At a robot's wrist the conduit with the welding lines ends in a clamp on a 30 mm rod, and this piece carries the rod from the wrist's side cover. On the cover's flat crown, measured from its centre, there are four M8 threads at 22 mm forward and 28 mm up or down, and at 48 mm forward and 16 mm up or down. The rod stands square to the crown, 10 mm back and 199 mm down. The conduit can pull on the clamp with 500 N in any direction, 140 mm out from the crown and 155 mm ahead of the rod, and the tilting part of the wrist swings past 8 mm behind the crown's plane. Weld spatter falls on it; 400 a year.

Everything lies in one plane, and the space behind it belongs to the swinging wrist, so a flat plate is the natural shape. I cut it by laser from 8 mm S235, which welds well to the rod, and powder-coat the two together.

The worst pull is a slanted one. The clamp lies 171 mm below the nearest screws and 140 mm out, so 500 N bends the plate with up to 110 N m. Across the 58 mm wide neck that gives 179 MPa, and twisting brings it to about 200, under the 235 at which S235 yields. A 5 mm plate would see more than 450.

The upper end covers the four screws. The lower end widens to 102 mm round the rod, with large radii between, so the weld has metal on every side. The rod's hole is 30.2 mm, which puts the rod in its place but doesn't hold it square: 0.2 mm of play over 8 mm of plate lets it lean by 1.4 degrees, or 3.5 mm at the clamp. So a jig must hold the rod square to the plate while it is welded.

CAD program (CadQuery, mm):

```python
"""Holder plate. X points forward, Z up and -Y out from the crown, whose centre lies at (0, -94, 0)."""

import cadquery as cq

CLEAR = {3: 3.4, 4: 4.5, 5: 5.5, 6: 6.6, 8: 9, 10: 11, 12: 13.5, 16: 17.5, 20: 22}
PLATE = 8
WRIST_SIDE = -72
WRIST_COVER_H = 22
KNUCKLE = (-10, -199)
ROD_D = 30

COVER_CROWN = cq.Plane.named("XZ", origin=(0, WRIST_SIDE - WRIST_COVER_H, 0))
HANGER_HOLES = [(x, j * z) for x, z in ((22, 28), (48, 16)) for j in (-1, 1)]
HANGER = [(8, 46, 10), (8, -130, 30), (-36, -176, 20), (-36, -226, 20), (66, -226, 30), (66, 30, 20)]

plate = cq.Workplane(COVER_CROWN).polyline([c[:2] for c in HANGER]).close().extrude(PLATE)
for x, z, radius in HANGER:
    corner = COVER_CROWN.toWorldCoords((x, z, PLATE / 2))
    plate = plate.edges(cq.selectors.NearestToPointSelector(corner.toTuple())).fillet(radius)

# The holes in a piece that lies on the given tapped ones.
plate = plate.cut(cq.Workplane(COVER_CROWN).pushPoints(HANGER_HOLES).circle(CLEAR[8] / 2).extrude(PLATE))
plate = plate.cut(cq.Workplane(COVER_CROWN).pushPoints([KNUCKLE]).circle((ROD_D + 0.2) / 2).extrude(PLATE))

result = plate
```
